Design the stub axle that carries a driven front wheel on a mining robot; two a year. Distances run outward from the inner face of the inner bearing.

- Inner bearing 20 x 37 x 9 at 0 to 9, outer bearing 20 x 52 x 15 at 55 to 70, with loose spacers at 9 to 55 and 70 to 88.
- A felt seal with a 24 mm bore at -3.5 to -0.5. Digging scoops pass at -9.
- Chain sprocket, bore 20, keyway 6, at 88 to 116, its teeth at 91.6.
- Wheel hub, bore 20, keyway 6, at 116 to 162. The wheel's middle is at 164. An M8 screw on the centreline holds its cap.

At worst 70 N m passes from sprocket to wheel. The chain then pulls 2.3 kN, the wheel pushes 560 N the same way and carries 262 N. Expect abrasive dust.

Bending is worst at the outer bearing's middle, at 62.5. Chain and wheel push give 2.3 kN x 29 mm + 560 N x 101.5 mm = 124 N m, and with the weight 126 N m. On 20 mm that is 161 MPa, reversing every turn. Aluminium would tire at that, so I turn the axle from C45.

A 25 mm collar from -3.5 to 0 stops the inner bearing, and the felt runs on it. It ends 5.5 mm short of the scoops. The bearing length is 20.01 mm for a light press. Beyond the outer bearing it drops to 19.96 mm, so that sprocket and hub slide on.

One keyway, 6 wide and 63 long from 90.5 to 153.5, serves sprocket and hub, which keeps them in line. The shaft ends at 161, 1 mm inside the hub's bore, so the M8 screw pulls on the hub and not on the axle's end. Its thread is 21 mm deep.

The model, in CadQuery:

```python
"""Front axle."""

import cadquery as cq

TUBE = 50.8
WALL = 3.2
PITCH = {3: 0.5, 4: 0.7, 5: 0.8, 6: 1, 8: 1.25, 12: 1.75}
LEAD_IN = 0.5
WHEEL_IN = 263
CHASSIS_IN = 174.8
AXLE_D, COLLAR_D, SLIP, GRIP = 20, 25, 0.04, 0.02
BLOCK_PLAY = 0.2
AXLE_RECESS = 4
AXLE_BOSS_L = 30
AXLE_BLOCK_W = TUBE - 2 * (WALL + BLOCK_PLAY)
AXLE_BLOCK_IN, AXLE_BLOCK_OUT = CHASSIS_IN + WALL - AXLE_BOSS_L + AXLE_RECESS, CHASSIS_IN + WALL + AXLE_BLOCK_W
AXLE_END = WHEEL_IN + 50
AXLE_KEY_X, AXLE_KEY_L = 274, 63


def tapped(place, d, depth):
    """A blind thread down from the given place, drilled three pitches deeper."""
    thread = place.circle(d / 2).extrude(-depth)
    drill = place.circle(round(d - PITCH[d], 1) / 2).extrude(-(depth + 3 * PITCH[d]))
    return thread.union(drill)


def keyway(width, floor, start, end):
    """The sketch of a round-ended keyway along Z, with its floor at X = floor."""
    plane = cq.Plane(origin=(floor, 0, (start + end) / 2), xDir=(0, 0, 1), normal=(1, 0, 0))
    return cq.Workplane(plane).slot2D(abs(end - start), width)


def make_axle(inner, outer, *inner_end):
    """Z is the distance from the robot's middle; the bearings sit between inner and outer."""
    r, slip, c = (AXLE_D + GRIP / 2) / 2, (AXLE_D - SLIP) / 2, LEAD_IN
    key = keyway(6, r - 3.5, AXLE_KEY_X - AXLE_KEY_L / 2, AXLE_KEY_X + AXLE_KEY_L / 2).extrude(6)
    return (
        cq.Workplane("XZ")
        .polyline([*inner_end, (COLLAR_D / 2, inner), (r, inner), (r, outer), (slip, outer + 1),
                   (slip, AXLE_END - c), (slip - c, AXLE_END), (0, AXLE_END)])
        .close()
        .revolve(360, (0, 0, 0), (0, 1, 0))
        .cut(key)
        .cut(tapped(cq.Workplane("XY", origin=(0, 0, AXLE_END)), 8, 21))
    )


start = AXLE_BLOCK_IN - AXLE_RECESS + 0.5

result = make_axle(AXLE_BLOCK_IN, AXLE_BLOCK_OUT, (0, start), (COLLAR_D / 2 - LEAD_IN, start), (COLLAR_D / 2, start + LEAD_IN))
```
